A small circuit board on the outer wall of an aircraft's sensor box has to be shielded from knocks and fingers. Measured from the board's centre on the wall, it is 26 mm long by 56 mm high and stands 7 mm out.

Its three supply wires, 2 mm each and side by side, arrive along the wall from the front, 21 mm below the centre. The wall is 2 mm thick and has M3 clearance holes 17 mm to each side of the centre, at heights 0 and −12.5 mm. There is no load beyond handling, in dusty but dry air. One goes on each craft, six a year.

With no load to speak of, this is a light shell, and for six a year I have it sintered in PA12.

It measures 46 × 64 × 11 mm with 1.5 mm walls. Inside, 9.5 mm of depth leaves 2.5 mm over the board, and there is the same gap above and below it. The length comes from the screws: the wall's holes are 17 mm out, and a 7 mm boss round each just clears the board's edge by half a millimetre.

The bosses run the full depth, so the screws press on solid nylon down to the wall and cannot bow the lid. Nuts go behind the wall.

In the front edge a notch 8 mm wide and 8 mm high lets the three wires in side by side. The outer rim has a 0.8 mm chamfer.

The part in FreeCAD (millimetres):

```python
"""Interface cover. Covers the lidar's interface board on the left panel; the supply comes in through the notch."""

import FreeCAD as App
import Part
from FreeCAD import Vector

M3_CLEAR = 3.2
COVER = (46, 64, 11)
COVER_WALL = 1.5
COVER_SCREWS = (34, 12.5)
COVER_NOTCH_W = -21
SIDES = (-1, 1)


def rounded_box(length, height, depth, radius):
    """Box centred on the z axis, standing on z = 0, with rounded upright edges."""
    box = Part.makeBox(length, height, depth, Vector(-length / 2, -height / 2, 0))
    return box.makeFillet(radius, [e for e in box.Edges if e.BoundBox.ZLength > depth / 2])


def bore(shape, places, d, depth):
    """Flat-bottomed holes, down the z of each place."""
    return shape.cut([Part.makeCylinder(d / 2, depth, p, Vector(0, 0, -1)) for p in places])


COVER_HOLES = [(a * COVER_SCREWS[0] / 2, w) for a in SIDES for w in (0, -COVER_SCREWS[1])]

length, height, depth = COVER
part = rounded_box(length, height, depth, 4)
part = part.makeChamfer(0.8, [e for e in part.Edges if e.CenterOfMass.z > depth - 0.01])

cavity = rounded_box(length - 2 * COVER_WALL, height - 2 * COVER_WALL, depth - COVER_WALL, 4 - COVER_WALL)
cavity = cavity.cut([Part.makeCylinder(3.5, depth - COVER_WALL, Vector(u, w, 0)) for u, w in COVER_HOLES])
part = part.cut(cavity)

notch = Part.makeBox(3 * COVER_WALL, 8, depth - 3,
                     Vector(-length / 2 - 1.5 * COVER_WALL, COVER_NOTCH_W - 4, 0))
part = part.cut(notch)
part = bore(part, [Vector(u, w, depth) for u, w in COVER_HOLES], M3_CLEAR, depth)

result = part
Part.show(result)
```
